At the driven end of a crawler's rubber track, this wheel supports the belt's outboard side while separate sprockets drive it. The hub's face is zero: a 45.9 mm spigot stands 21 mm out from it, with six M8 threads on a 66 mm circle, and the belt's inner face runs at 134 mm radius. Windows in the belt end at 12 mm, its guide lugs begin at 22.5 mm, and the wheel may see 1.8 kN of radial belt load in sand and salt water; 40 are needed yearly.

HDPE suits a rim that rubs on wet, sandy rubber: it can't corrode and sand wears it slowly. I mill the disc from plate, 268 mm across and 20 mm thick, so its outer face stays 2.5 mm clear of the guide lugs.

Only the last 8 mm lies over solid rubber, and a 2 mm chamfer that eases the lugs past leaves 6 mm bearing. Spread over the diameter, that is 1,800 / (6 × 268) = 1.1 MPa. A thicker disc would bear better but run closer to the lugs.

The 46 mm bore sits on the hub's spigot, which takes the radial load. Six M8 countersunk screws hold the disc, with their heads flush, so they can't catch weed.

The model, in CadQuery:

```python
"""Drive disc."""

import cadquery as cq

WHEEL_R, DISC_T, DISC_EDGE = 134, 20, 2
SIX_BOLT_PCD = 66
HUB_CLOCK = 40
CLEAR = {3: 3.4, 4: 4.5, 5: 5.5, 6: 6.6, 8: 9}
SINK = {4: 8.96, 5: 11.2, 6: 13.44, 8: 17.92}


def disc(bore):
    return (
        cq.Workplane("XY")
        .circle(WHEEL_R)
        .circle(bore / 2)
        .extrude(DISC_T)
        .faces(">Z")
        .edges(cq.selectors.RadiusNthSelector(-1))
        .chamfer(DISC_EDGE)
        .faces(">Z")
        .edges(cq.selectors.RadiusNthSelector(0))
        .chamfer(0.5)
    )


def make_drive_disc():
    return (
        disc(46)
        .faces(">Z")
        .workplane(origin=(0, 0, 0))
        .polarArray(SIX_BOLT_PCD / 2, HUB_CLOCK, 360, 6)
        .cskHole(CLEAR[8], SINK[8], 90)
    )


result = make_drive_disc()
```
